Each middle joint of a robotic hand's four fingers turns on this strip alone, from straight to 92°, with up to 50 N of tendon pull pressing the links together. From the hinge line, the rigid links' edges start 1.8 mm away on each side; covers leave 1.2 mm for the strip, from 6.6 mm before the hinge to 15.6 mm beyond it, in a slot open at the sides, where the links are 18.8 mm wide at the hinge and 18.5 mm at the strip's far end, and both links have a groove 1.2 mm wide and 1.7 mm deep at 5.2 mm, the near one missing over its middle 9.2 mm. The far link has a 3.6 mm stud at 5.2 mm and a 6.6 mm boss at 17.5 mm; a 3.5 mm return spring lies along the back, and tendons cross about 3 mm under the hinge, on a short lever, so the strip must bend easily. Indoor use; 600 a year.

A strip that bends at every grasp should have no layer joints across the bend, so I mould it flat in TPU. It is 22.1 x 18.9 mm and 1.2 mm thick. On each side it stands proud of the links by 0.05 mm at the hinge and 0.2 mm at its far end; the slot is open there, so it still goes in. At 92° (1.61 rad) over 3.6 mm its surface strains by 0.6 x 1.61 / 3.6 = 27%, which TPU can take.

To suit the short lever, the back is relieved by 0.3 mm at the hinge, except for a 4 mm bed under the spring. Stiffness goes with thickness cubed, so this roughly halves it.

Ribs 1.4 mm wide press into the 1.2 mm grooves, and a 0.2 mm bead behind each is squeezed by the cover. The near rib has a 9.4 mm gap to match its groove. The hole for the stud is 0.2 mm undersize, so it grips, and a notch in the far edge fits the boss.

A thin rib also stands in the hinge gap. It is scooped out over 11 mm to clear the tendons.

The part in CadQuery (millimetres):

```python
"""Joint ligament, drawn bent by 84° as in a closed finger; make_joint_ligament(0) draws it flat, as it is moulded.
The hinge line runs through the origin along x; y points to the back, z along the far link."""

from math import cos, radians, sin, tan
import cadquery as cq

SEAM = 0.1  # room on each side of a piece that is pushed into its place
TIGHT = 0.2  # how much a ligament is squeezed by its grooves, studs and covers
JOINT_BEND = 84
MITRE_GAP, MITRE_LAND = 1.3, 0.5  # from a hinge to where the bevels start, and their blunt edge
LIG_T, LIG_W, LIG_BEND_R = 1.2, 18.9, 1.6  # ligament
FACE = LIG_T / 2
RIB_AT, RIB_W, RIB_H, BEAD_W = 5.2, 1.4, 1.5, 1
HINGE_RIB_W, HINGE_RIB_H, SCOOP_W, SCOOP_FLOOR = 0.8, 2.8, 11, 1.5  # at the middle joints the rib is scooped under the tendon
KEY_GAP = 9.2  # before a middle joint the key rib is broken where the bores pass
JOINT_NECK, NECK_BED = (2 * (MITRE_GAP + MITRE_LAND), 0.3), 4  # there the ligament's back is relieved beside the spring, so that the short lever bends it as readily as a knuckle
TAB = 6.6
DISTAL_TAB = 15.5
BOSS_D = 6.6
DISTAL_SCREW = 17.5
HOOK_AT = RIB_AT
HOOK_D = 3.6


def turn(body, bend):
    """Swing a body about the hinge line."""
    return body.rotate((0, 0, 0), (1, 0, 0), -bend)


def slab(x0, x1, y0, y1, z0, z1):
    return cq.Workplane(origin=(x0, y0, z0)).box(x1 - x0, y1 - y0, z1 - z0, centered=False)


def upright(x, z, y0, y1, d):
    """A boss or a hole along y."""
    return cq.Workplane("XZ", origin=(x, y0, z)).circle(d / 2).extrude(y0 - y1)


def elbow(bend, y0, y1, before, after, width):
    """A bent strip between two depths, with its bends concentric to the ligament's."""
    angle, half = radians(bend), radians(bend / 2)

    def near(y):
        return y * cos(angle) - before * sin(angle), -y * sin(angle) - before * cos(angle)

    def corner(y):
        return y, -y * tan(half)

    body = (
        cq.Workplane("YZ")
        .polyline([near(y0), corner(y0), (y0, after), (y1, after), corner(y1), near(y1)])
        .close()
        .extrude(width / 2, both=True)
    )
    if bend:
        for y in (y0, y1):
            body = body.edges(cq.selectors.NearestToPointSelector((0, *corner(y)))).fillet(LIG_BEND_R + y)
    return body


def rib(z, width):
    """A ligament's key rib with the bead behind it that its cover squeezes."""
    r, tip = RIB_W / 2, -FACE - RIB_H
    key = (
        cq.Workplane("YZ")
        .moveTo(0, z - r)
        .lineTo(tip + r, z - r)
        .threePointArc((tip, z), (tip + r, z + r))
        .lineTo(0, z + r)
        .close()
        .extrude(width / 2, both=True)
    )
    return key.union(slab(-width / 2, width / 2, 0, FACE + TIGHT, z - BEAD_W / 2, z + BEAD_W / 2))


def key_gap(z, room=0, width=KEY_GAP):
    """The middle of a key rib, where the tendon passes close under the ligament before a middle joint."""
    return slab(-width / 2 - room, width / 2 + room, -FACE - 2 * RIB_H, -FACE, z - RIB_W, z + RIB_W)


def ligament(bend, after):
    hinge_rib = (
        cq.Workplane("YZ")
        .center(-(HINGE_RIB_H + FACE / 2) / 2, 0)
        .slot2D(HINGE_RIB_H - FACE / 2, HINGE_RIB_W)
        .extrude(LIG_W / 2, both=True)
    )
    return (
        elbow(bend, -FACE, FACE, TAB, after, LIG_W)
        .union(turn(hinge_rib, bend / 2))
        .union(rib(RIB_AT, LIG_W))
        .union(turn(rib(-RIB_AT, LIG_W), bend))
    )


def joint_neck(bend):
    """What a middle joint's ligament loses from its back, on both sides of the spring's bed."""
    (length, depth), half = JOINT_NECK, radians(bend / 2)
    leg = length / 2 + LIG_BEND_R * (tan(half) - half)
    relief = elbow(bend, FACE - depth, FACE + depth, leg, leg, LIG_W + NECK_BED)
    return relief.cut(slab(-NECK_BED / 2, NECK_BED / 2, -10, 10, -10, 10))


def make_joint_ligament(bend):
    strip = ligament(bend, DISTAL_TAB)
    strip = strip.cut(joint_neck(bend)).cut(turn(key_gap(-RIB_AT, SEAM), bend))
    for z, d in ((HOOK_AT, HOOK_D), (DISTAL_SCREW, BOSS_D)):
        strip = strip.cut(upright(0, z, -HINGE_RIB_H, LIG_T, d - TIGHT))
    scoop = (
        cq.Workplane("XY")
        .center(0, -SCOOP_FLOOR - HINGE_RIB_H / 2)
        .slot2D(SCOOP_W, HINGE_RIB_H)
        .extrude(HINGE_RIB_W / 2 + 0.05, both=True)
    )
    return strip.cut(turn(scoop, bend / 2))


result = make_joint_ligament(JOINT_BEND)
```
